- Clamps the far end of an antenna coil: it pulls a laminated steel core against a deck through an M10 rod, with about 20 kN.
- The core is 40 mm across with an 11 mm bore.
- Round the core sits a plastic bobbin, bore 40.5 mm, of the same length. It must not slide off.
- The nut ends up deep in a housing neck, in the middle of four cast lugs. Neighbouring lugs are 62 mm apart, and their rounded corners leave a circle of 94 mm free round the nut's axis. It is tightened on the bench, before the coil goes in.
- The rod should end flush with the nut's outer face; up to 30 mm of length is free.
- Dry air; the coil works at 22 Hz. One for each tool, six a year.

A standard M10 nut would press on little more than the edge of the core's bore and leave the bobbin loose. This one is a round flange with a thread in it: 52 mm across, so its flat face covers the whole 40 mm core and laps almost 5 mm over the bobbin. On the core the pressure is only 20,000 / 1,162 = 17 MPa, which the bonded layers stand easily.

It sits in the 94 mm circle between the lugs with 21 mm a side. A hexagon 52 mm across its flats would measure 60 mm over the corners and still leave 17 mm, so room does not decide the shape. The rim stays round because it then needs no milling, and two 6 mm holes, 36 mm apart and 8 mm deep, take a pin spanner from the end.

The nut is 14 mm thick, which gives the M10 thread 1.4 diameters of engagement. I turn it from 303 stainless, which cuts cleanly and does not rust. Bearing face and thread come from one chucking, so the face pulls up square.

The model, in FreeCAD:

```python
"""Core nut."""

import FreeCAD as App
import Part
from FreeCAD import Vector

UP, DOWN = Vector(0, 0, 1), Vector(0, 0, -1)

CORE_NUT_D = 52
CORE_NUT_L = 14
CORE_NUT_HOLES_R = 18

nut = Part.makeCylinder(CORE_NUT_D / 2, CORE_NUT_L)
nut = nut.makeChamfer(1, [e for e in nut.Edges if isinstance(e.Curve, Part.Circle)])

# core screw
CORE_NUT_TAP = Part.makeCylinder(10 / 2, CORE_NUT_L, Vector(0, 0, 0), UP)

# pin spanner holes
CORE_NUT_PIN_HOLES = [
    Part.makeCylinder(6 / 2, 8, Vector(x, 0, CORE_NUT_L), DOWN)
    for x in (CORE_NUT_HOLES_R, -CORE_NUT_HOLES_R)
]

result = nut.cut([CORE_NUT_TAP] + CORE_NUT_PIN_HOLES)
Part.show(result)
```
